This bracket joins a lamp's shade to the fork on which it tilts. Measured from the shade's surface, the tilt axis is 22 mm out. The fork there is 24 mm across its friction faces, with 2 mm steel cheeks 22 mm wide, rounded about the axis, whose outer faces are 22 mm apart. An M6 bolt goes through everything into an M6 self-clinching nut (8.75 mm seat), and squeezes with 600 N.

The shade's neck is a 1.2 mm aluminium cone, widening 4 degrees a side, with a radius of 39 to 41 mm here. Two 4 mm rivets, 14 mm apart along the neck, hold the bracket to it. Toward the neck's closed end, the tilt must stop about 65 degrees from square, or the cord gets pinched. The head weighs 0.6 kg and people grab it. 4,000 a year.

A folded channel straddles the fork and can flex inward to grip it, which a casting wouldn't do. I laser cut it from 1.5 mm S355, fold it and blacken it; 4,000 a year doesn't pay for a press tool.

The inside is 24 mm wide at the foot of the cheeks, to fit the friction faces. Parallel cheeks would leave no play at all to slip them over the fork, so a channel folded slightly narrow would jam or scrape the faces. So each cheek is folded open by 1 degree, which gives nearly 0.4 mm a side at the bolt; the bolt then draws them in. The cheeks are 26 mm wide and rounded about the bolt, with a 6.4 mm hole in front and the 8.75 mm nut seat behind.

A flat back would rock on the round neck and dent it when the rivets are set. So the back is hollowed to a 40.8 mm radius, the neck's size at the bracket's wider end.

For the stop, a lug 12 mm tall is folded in from the edge of the front cheek. It reaches 4 mm inward, across the fork cheek's thickness, and its corner lies 14.5 mm sideways and 5.5 mm down from the tilt axis. From there it meets the fork's edge at 66 degrees.

CAD program (CadQuery, mm):

```python
"""Tilt bracket."""

from math import cos, radians, sin, sqrt, tan
import cadquery as cq

CLINCH_HOLE = 8.75  # seat of an M6 self-clinching nut
FACING_T = 1  # rubber-bonded cork on each of the fork's two friction faces
BOLT_HOLE = 6.4
FORK_T, BRACKET_T = 2, 1.5  # also their bend radii
FORK_GAP = 18
BRACKET_W, BRACKET_H = 26, 22
BRACKET_GAP = FORK_GAP + 2 * FORK_T + 2 * FACING_T
BRACKET_SPLAY = 1  # each cheek stands open by this angle until the bolt draws it in
LUG_Z, LUG_L = (4.5, 16.5), 4  # a lug folded in from its front cheek meets the fork before the cord is pinched
BACK_ARC = 24  # the bracket's back is hollowed to the neck
RIVET_HOLE = 4.1
RIVET_X = 7
END_D = 70
NECK_TAPER = 4
BRACKET_AT = 69


def span(ends):
    """Middle and length between two ends."""
    return sum(ends) / 2, ends[1] - ends[0]


def make_clevis(channel, width, height):
    """A U whose cheeks end round about the tilt bolt."""
    cheeks = (
        cq.Workplane("XZ", origin=(0, width, 0))
        .slot2D(2 * height + width, width, 90)
        .moveTo(0, height)
        .circle(BOLT_HOLE / 2)
        .extrude(2 * width)
    )
    return channel.intersect(cheeks)


def neck_r(z):
    return END_D / 2 + z * tan(radians(NECK_TAPER))


BACK_R = neck_r(BRACKET_AT + BRACKET_W / 2) / cos(radians(NECK_TAPER))


def bracket_block(t):
    """The bracket's inside grown by t, from one cheek over the hollow back to the other."""
    r, slope, splay = BACK_R + BRACKET_T - t, radians(BACK_ARC / 2), radians(BRACKET_SPLAY)
    ridge = r / cos(slope) - BACK_R
    foot = BRACKET_GAP / 2 + t / cos(splay)  # the cheek's face at z = 0
    y = (foot + ridge * tan(splay)) / (1 + tan(slope) * tan(splay))  # where it meets the back
    corner, top = ridge - y * tan(slope), BRACKET_H + BRACKET_W
    top_y = foot + top * tan(splay)
    arc_y, arc_z = r * sin(slope), r * cos(slope) - BACK_R
    return (
        cq.Workplane("YZ", origin=(-BRACKET_W / 2, 0, 0))
        .moveTo(-top_y, top)
        .lineTo(-y, corner)
        .lineTo(-arc_y, arc_z)
        .threePointArc((0, r - BACK_R), (arc_y, arc_z))
        .lineTo(y, corner)
        .lineTo(top_y, top)
        .close()
        .extrude(BRACKET_W)
        .edges("<Z")
        .fillet(BRACKET_T + t)
    )


channel = bracket_block(BRACKET_T).cut(bracket_block(0))
bracket = make_clevis(channel, BRACKET_W, BRACKET_H)

rivet_holes = (
    cq.Workplane("XY", origin=(0, 0, -BRACKET_T))
    .rarray(2 * RIVET_X, 1, 2, 1)
    .circle(RIVET_HOLE / 2)
    .extrude(3 * BRACKET_T)
)
clinch_hole = (
    cq.Workplane("XZ", origin=(0, 0, BRACKET_H))
    .circle(CLINCH_HOLE / 2)
    .extrude(-BRACKET_GAP)
)

bend = BRACKET_T * sqrt(0.5)  # middle of the lug's inner bend, from the bend's axis
lug = (
    cq.Workplane("XY", origin=(-BRACKET_W / 2, BRACKET_T - BRACKET_GAP / 2, LUG_Z[0]))
    .moveTo(0, -2 * BRACKET_T)
    .threePointArc((-2 * bend, -2 * bend), (-2 * BRACKET_T, 0))
    .lineTo(-2 * BRACKET_T, LUG_L - BRACKET_T)
    .lineTo(-BRACKET_T, LUG_L - BRACKET_T)
    .lineTo(-BRACKET_T, 0)
    .threePointArc((-bend, -bend), (0, -BRACKET_T))
    .close()
    .extrude(span(LUG_Z)[1])
    .rotate((0, -BRACKET_GAP / 2, 0), (1, -BRACKET_GAP / 2, 0), BRACKET_SPLAY)  # leans out with its cheek
)

result = bracket.cut(rivet_holes).cut(clinch_hole).union(lug)
```
